The battery of our scrubbing robot lies in a tunnel under the water tank, and the tunnel's right end needs a cover that a fitter can remove from outside. Datum: floor under the rear axle; x rearward, y right, z up, in mm.

The battery ends at y 235 and reaches z 450. The floor plate's top is at z 275. Two M6 screws come up through it at x −160 and 88, y 250, and are the only fixing points. The tank's arch runs from x −195, z 275 through x −122, z 470 to x 184, z 500. The rear panel ends at y 234, x 186.5. Nothing may stand out beyond y 320.

The cover carries no load but gets knocks and splashes. We build 200 robots a year.

A shallow tray does this job: open toward the battery, with a rim all round. I vacuum-form it from 3 mm ABS in the tanks' grey and leave it unpainted.

The rim starts at y 238, which is 3 mm outside the battery. The face stands at y 272, and a pad raised to y 287 stiffens the flat sheet. The outline follows the tank's arch with 2 to 3 mm of gap, so the cover goes in and out sideways without touching the tank.

Its lower wall rests on the floor plate with 0.1 mm of play. It rises by 0.03 mm per mm toward the face, 1 mm in all, for release from the form. Two 9 mm holes in it take closed-end M6 rivet nuts, because 3 mm of ABS holds no thread. The screws reach them from below, so the visible face stays free of screws.

At the rear the face ends at x 146 and slopes back to the rim at x 178, close to the rear panel's edge.

The part in build123d (millimetres):

```python
"""Right bay cover."""

import math
from functools import cache
from build123d import *

SIDES = (-1, 1)
FLOOR_PLATE_Z, FLOOR_PLATE_T = 270, 5
PLATE_TOP = FLOOR_PLATE_Z + FLOOR_PLATE_T
COVER_WALL = 3.5
SKIN_WALL = 3
COVER_PLAY = 0.1  # between a formed cover and the plate that it is screwed to
SIDE_TOP = FLOOR_PLATE_Z - COVER_PLAY
CLEAN_REAR = 184
TUNNEL = [(CLEAN_REAR, 500), (-122, 470), (-195, PLATE_TOP)]
BAY_ROOT, BAY_FACE, BAY_PAD, BAY_DRAFT, BAY_BOTTOM = 238, 272, 287, 0.03, PLATE_TOP + COVER_PLAY


def at_y(profile, y):
    """A side profile (x, z), laid on a flat or leaning flank."""
    return [(x, y(x, z) if callable(y) else y, z) for x, z in profile]


def area_normal(ring):
    return sum((a.cross(b) for a, b in zip(ring, [*ring[1:], ring[0]])), Vector()).normalized()


def corner_row(ring, radii):
    """Three control points for each rounded corner of a ring, and the corners' weights."""
    n = len(ring)
    ways = [ring[(i + 1) % n] - ring[i] for i in range(n)]
    turns = [math.radians(ways[i - 1].get_angle(ways[i])) for i in range(n)]
    cuts = [max(r * math.tan(t / 2), 1) for r, t in zip(radii, turns)]
    room = [min(1, 0.96 * ways[i].length / (cuts[i] + cuts[(i + 1) % n])) for i in range(n)]
    cuts = [c * min(room[i - 1], room[i]) for i, c in enumerate(cuts)]
    row = [p for i in range(n) for p in (ring[i] - ways[i - 1].normalized() * cuts[i], ring[i], ring[i] + ways[i].normalized() * cuts[i])]
    return row, [w for t in turns for w in (1, math.cos(t / 2), 1)]


def edge_rows(before, row, after, weights, radius):
    """The three control rows that round the edge along a ring; before or after is None at an end face."""
    normal, rows = area_normal(row), ([], [], [])
    for i in range(0, len(row), 3):
        sides = []
        for c, way in ((i, row[i + 1] - row[i]), (i + 2, row[i + 2] - row[i + 1])):
            way = way.normalized()
            legs = [other[c] - row[c] if other else normal.cross(way) for other in (before, after)]
            square = [leg - way * leg.dot(way) for leg in legs]
            turn = math.pi - math.radians(square[0].get_angle(square[1]))
            cut = max(radius * math.tan(turn / 2), 1)
            sides.append((legs, [cut / s.length for s in square], math.cos(turn / 2)))
        (legs_a, part_a, cos_a), (legs_b, part_b, cos_b) = sides
        for k, other in enumerate((before, after)):
            if other:
                middle = (other[i + 1] - row[i + 1]) * ((part_a[k] + part_b[k]) / 2)
            else:
                g = legs_a[k].dot(legs_b[k])
                if g > 0.85:
                    part_a[k] = part_b[k] = max(part_a[k], part_b[k])
                middle = (legs_a[k] * (part_a[k] - g * part_b[k]) + legs_b[k] * (part_b[k] - g * part_a[k])) / (1 - g * g)
            rows[2 * k].extend(zip((row[i] + legs_a[k] * part_a[k], row[i + 1] + middle, row[i + 2] + legs_b[k] * part_b[k]), weights[i:i + 3]))
        rows[1].extend(zip(row[i:i + 3], (cos_a, weights[i + 1] * (cos_a + cos_b) / 2, cos_b)))
    return rows


def sunk(net, wall, outward, ends):
    """The control net moved inward by one wall; ends gives the normals of the first and the last row's faces."""
    def moved(r, c):
        row, p, end = net[r], net[r][c][0], ends.get(r)
        ruling = (net[r - 1 if r else 1][c][0] - p).normalized()
        if end and abs(ruling.dot(end)) < 0.1:
            return p - end * wall
        normals = [((row[(c + u) % len(row)][0] - p) * u).cross((net[r + v][c][0] - p) * v).normalized() * outward for u in (-1, 1) for v in (-1, 1) if 0 <= r + v < len(net)]
        mean = sum(normals, Vector()) / len(normals)
        move = mean * (-wall / mean.dot(mean))
        miss = sum((n * (-wall - n.dot(move)) for n in normals), Vector())
        a, b, d = (sum((n * n.dot(e) for n in normals), e * 0.03) for e in (Vector(1, 0, 0), Vector(0, 1, 0), Vector(0, 0, 1)))
        move += Vector(miss.dot(b.cross(d)), miss.dot(d.cross(a)), miss.dot(a.cross(b))) / a.dot(b.cross(d))
        return p + move - (ruling * ((wall + move.dot(end)) / ruling.dot(end)) if end else Vector())

    return [[(moved(r, c), weight) for c, (_, weight) in enumerate(row)] for r, row in enumerate(net)]


def hull(rings, corners, edges, wall=0.0):
    """A solid lofted through polygons, with a radius at each corner and along each ring (0 leaves an end square). With wall: the room inside it."""
    rings = [[Vector(*p) for p in ring] for ring in rings]
    corners = corners if isinstance(corners, list) else [corners] * len(rings[0])
    radii = corners if isinstance(corners[0], list) else [corners] * len(rings)
    rows, weights = zip(*map(corner_row, rings, radii))
    net, bands = [], []
    for k, radius in enumerate(edges):
        bands += [(len(net) - 1, len(net))] if net else []
        bands += [(len(net), len(net) + 1, len(net) + 2)] if radius else []
        net += edge_rows(rows[k - 1] if k else None, rows[k], rows[k + 1] if k + 1 < len(rows) else None, weights[k], radius) if radius else [list(zip(rows[k], weights[k]))]
    outward = math.copysign(1, area_normal(rings[0]).dot(sum(rings[-1], Vector()) - sum(rings[0], Vector())))
    if wall:
        net = sunk(net, wall, outward, {0: area_normal(rings[0]) * -outward, len(net) - 1: area_normal(rings[-1]) * outward})
    count = len(net[0])
    strips = [s for i in range(0, count, 3) for s in ((i, i + 1, i + 2), (i + 2, (i + 3) % count))]
    faces = [Face(Wire([Edge.make_bezier(*(row[c][0] for c in s), weights=[row[c][1] for c in s]) if len(s) == 3 else Edge.make_line(row[s[0]][0], row[s[1]][0]) for s in strips])) for row in (net[0], net[-1])]
    faces += [Face.make_bezier_surface([[net[r][c][0] for c in s] for r in band], [[net[r][c][1] for c in s] for r in band]) for band in bands for s in strips]
    return Solid(Shell(faces))


def brick(xs, ys, zs):
    return Solid.make_box(abs(xs[1] - xs[0]), abs(ys[1] - ys[0]), abs(zs[1] - zs[0]), Plane((min(xs), min(ys), min(zs))))


def seat(point, normal, x_dir=None):
    """A place whose z points out of a face."""
    return Plane(point, x_dir=x_dir, z_dir=normal).location


def bore(seats, d, depth, above=1):
    """Holes into the part under construction, one at each seat."""
    add([Solid.make_cylinder(d / 2, depth + above, Plane(s).offset(-depth)) for s in seats], mode=Mode.SUBTRACT, clean=False)


@cache
def bay_form(wall):
    """The tray's outer form with its pad, as a solid. With wall: the room inside it."""
    low, high = (BAY_BOTTOM + BAY_DRAFT * (y - BAY_ROOT) for y in (BAY_ROOT - 8, BAY_FACE))
    root = [(TUNNEL[2][0] + 3, low), (CLEAN_REAR + 2, low), (CLEAN_REAR + 2, TUNNEL[0][1] - 2), (TUNNEL[1][0] + 2, TUNNEL[1][1] - 2)]
    face = [(root[0][0] + 2.5, high), (146, high), (146, 493), (root[3][0] + 1.5, root[3][1] - 1.5)]
    pad = [at_y([(-176, 280), (132, 280), (130, 446), (-124, 422)], BAY_FACE - 8), at_y([(-156, 284), (112, 284), (104, 426), (-116, 404)], BAY_PAD)]
    with BuildPart() as form:
        add(hull([at_y(root, BAY_ROOT - 8), at_y(face, BAY_FACE)], [8, 12, 12, 67], [0, 4], wall))
        add(hull(pad, [8, 8, 28, 50], [0, 6], wall))
    return form.part


BAY_SCREWS_X = (-160, 88)
BAY_SCREW_Y = 250


def xy(seats):
    return [(s.position.X, s.position.Y) for s in seats]


def downward(x, y, z):
    return seat((x, y, z), (0, 0, -1), (1, 0, 0))


BAY_SCREWS = {side: [downward(x, side * BAY_SCREW_Y, SIDE_TOP - COVER_WALL) for x in BAY_SCREWS_X] for side in SIDES}
BAY_INSERTS = {side: [downward(x, y, PLATE_TOP) for x, y in xy(BAY_SCREWS[side])] for side in SIDES}


def wall_of(form, wall):
    add(form(0))
    add(form(wall), mode=Mode.SUBTRACT)


RIVET_NUT_D = 9
side = 1

with BuildPart() as cover:
    wall_of(bay_form, SKIN_WALL)
    add(brick((-250, 250), (BAY_ROOT, 300), (250, 520)), mode=Mode.INTERSECT)
    bore(BAY_INSERTS[1], RIVET_NUT_D, 6)
    if side < 0:
        mirror(about=Plane.XZ, mode=Mode.REPLACE)

result = cover.part
```
